Two of these hold a 14 kg battery down on its tray in an unsprung field vehicle. If the vehicle rolls onto its back, the one nearer the battery's middle must hold about 82 N.

- Battery: 250 mm across the strap, 200 mm along the vehicle, its lid 178 mm above the tray
- The lid's edges have a 1.5 mm chamfer
- Free bands on the lid, between live poles and carrying handles: -70 to -15 mm and +44 to +100 mm along the vehicle from the battery's middle
- Tray fixings: M5 threads 139 mm each side of the centre line, reached from above
- Walls stand 167 mm each side of the centre line
- The tray's rims turn up 18 mm inside them: inner faces 151 mm each side of the centre line, inside bend radius 2.5 mm
- Comes off with a hex key to change the battery
- Damp air; ten a year

The load is small, so room and easy removal decide the shape: a folded hat with a foot on each side. A 25 mm strip of 1.5 mm S235, laser-cut and bent four times, sits well inside both free bands and keeps its distance from the poles. On its way in or out it doesn't: it is bare steel, and long enough to short the live poles, which stand 162 mm apart. So the battery's designer is asked for two push-on caps of soft PVC with every battery: 20 mm bore, 28 mm deep and 2 mm thick, to cover a pole's 20 mm foot and its whole height of 26 mm. The model doesn't have these caps yet. Before a strap is undone, the minus lead comes off and its pole is capped, then the plus lead with its fuse, and that pole is capped too. A new battery goes in with its caps on, and keeps them until both straps are screwed down. A fitted strap clears the caps by 8 mm.

The inside is 254.2 mm wide. The 1.6 mm bend radius then clears the lid's edge, and the strap drops over the battery without scraping. Its underside meets the lid at 178 mm.

The feet reach out to 147 mm, which leaves 8 mm beyond the screw's centre, 4 mm to the tray's rims and 20 mm to the walls. They end 1.6 mm short of the rims' bends, so they lie flat. Upside down, each foot takes up to 41 N at about 10 mm from the upright, or 0.43 N m. On a section modulus of 25 x 1.52²/6 = 9.6 mm³ that is about 45 MPa. Zinc plating covers the cut edges.

CAD program (CadQuery, mm):

```python
"""Battery strap. Bare steel: both battery poles are capped before it is undone or fitted."""

import cadquery as cq

FLOOR_T = 1.52
SHEET_R = 1.6
CLEAR = {3: 3.4, 4: 4.5, 5: 5.5, 6: 6.6, 8: 9, 10: 11, 12: 13}
BATTERY_W = 250
BATTERY_H = 175
PAD_SET = 3
STRAP_W = 25
STRAP_SCREW_Y = 139
STRAP_FOOT_Y = 147
STRAP_GAP = 0.5

half, high = BATTERY_W / 2 + STRAP_GAP + SHEET_R, PAD_SET + BATTERY_H
near = [(-STRAP_FOOT_Y, 0), (-half, 0), (-half, high), (half, high), (half, 0), (STRAP_FOOT_Y, 0)]
far = [
    (STRAP_FOOT_Y, FLOOR_T),
    (half + FLOOR_T, FLOOR_T),
    (half + FLOOR_T, high + FLOOR_T),
    (-half - FLOOR_T, high + FLOOR_T),
    (-half - FLOOR_T, FLOOR_T),
    (-STRAP_FOOT_Y, FLOOR_T),
]

strap = cq.Workplane("YZ").polyline(near + far).close().extrude(STRAP_W / 2, both=True)

# Inside of the bends
strap = (
    strap.edges("|X")
    .filter(lambda e: abs(e.Center().y) < STRAP_SCREW_Y and FLOOR_T / 2 < e.Center().z < high + FLOOR_T / 2)
    .fillet(SHEET_R)
)

# Outside of the bends
strap = (
    strap.edges("|X")
    .filter(lambda e: abs(e.Center().y) < STRAP_SCREW_Y and not FLOOR_T / 2 < e.Center().z < high + FLOOR_T / 2)
    .fillet(SHEET_R + FLOOR_T)
)

# Screw holes in the feet
screws = (
    cq.Workplane("XY")
    .pushPoints([(0, -STRAP_SCREW_Y), (0, STRAP_SCREW_Y)])
    .circle(CLEAR[5] / 2)
    .extrude(FLOOR_T)
)

result = strap.cut(screws)
```
